A fabric skirt closes the gap between a transporter's body and its lifting deck. Along each straight side its 0.5 mm lip must be held down evenly, on the body and, upside down, under the deck.

From the vehicle's centre, the lip reaches from 918 to 938 mm. M4 threads lie at 930, spaced at ±145, ±435 and ±725 along the side. The skirt's plan is a square with its corners cut at 45 degrees; at 918 the straight side is 1,648 mm long. A similar clamp holds each corner's lip, and the joints between clamps should not leave cloth loose.

The load is only the cloth's own weight and a slight air pressure. Eight go on each vehicle, so 160 a year. Black, to match the cloth.

Cloth tears at single screws, so a continuous bar spreads their grip along the lip. It is 3 mm DC01, 16 mm wide and centred on the screws, and so ends flush with the lip's outer edge at 938.

Six 4.5 mm holes match the M4 threads, 290 mm apart. The load between them is slight, and the bar's stiffness keeps the lip down.

The ends are cut at 22.5 degrees, half of the skirt's 45 degree turn. The strip then meets the corner's clamp along a mitre with only a 1 mm gap, where square ends would leave a loose wedge of cloth. That makes the outer edge about 1,664 mm long and the inner one 1,650.

The shape is symmetrical end to end, so one part serves all sides, above and below. It is cut by laser and powder coated.

The part in CadQuery (millimetres):

```python
"""Skirt side strip. Y = 0 is the line of the screws, 930 from the vehicle's centre; -Y points outward, and z = 0 lies on the cloth."""

import math
import cadquery as cq

SEAM_GAP = 1
SKIRT_OUT = 918
SKIRT_CORNER = 94
SKIRT_LIP, STRIP, STRIP_WIDE = 20, 3, 16
SKIRT_SCREWS, SKIRT_CORNER_SCREWS = (145, 435, 725), (45,)


def both(*values):
    return [sign * v for v in values for sign in (-1, 1)]


MITRE = math.tan(math.radians(22.5))

SKIRT_SCREW_OUT = SKIRT_LIP - STRIP_WIDE / 2
SKIRT_HALVES = {"side": SKIRT_OUT - SKIRT_CORNER, "corner": SKIRT_CORNER / math.sqrt(2)}
SKIRT_HOLES = {"side": both(*SKIRT_SCREWS), "corner": both(*SKIRT_CORNER_SCREWS)}


def make_skirt_strip(kind):
    half = SKIRT_HALVES[kind] + SKIRT_SCREW_OUT * MITRE - SEAM_GAP / 2
    far, near = half + STRIP_WIDE / 2 * MITRE, half - STRIP_WIDE / 2 * MITRE
    return (
        cq.Workplane("XY")
        .polyline([(-far, -STRIP_WIDE / 2), (far, -STRIP_WIDE / 2), (near, STRIP_WIDE / 2), (-near, STRIP_WIDE / 2)])
        .close()
        .pushPoints([(x, 0) for x in SKIRT_HOLES[kind]])
        .circle(4.5 / 2)
        .extrude(STRIP)
    )


result = make_skirt_strip("side")
```
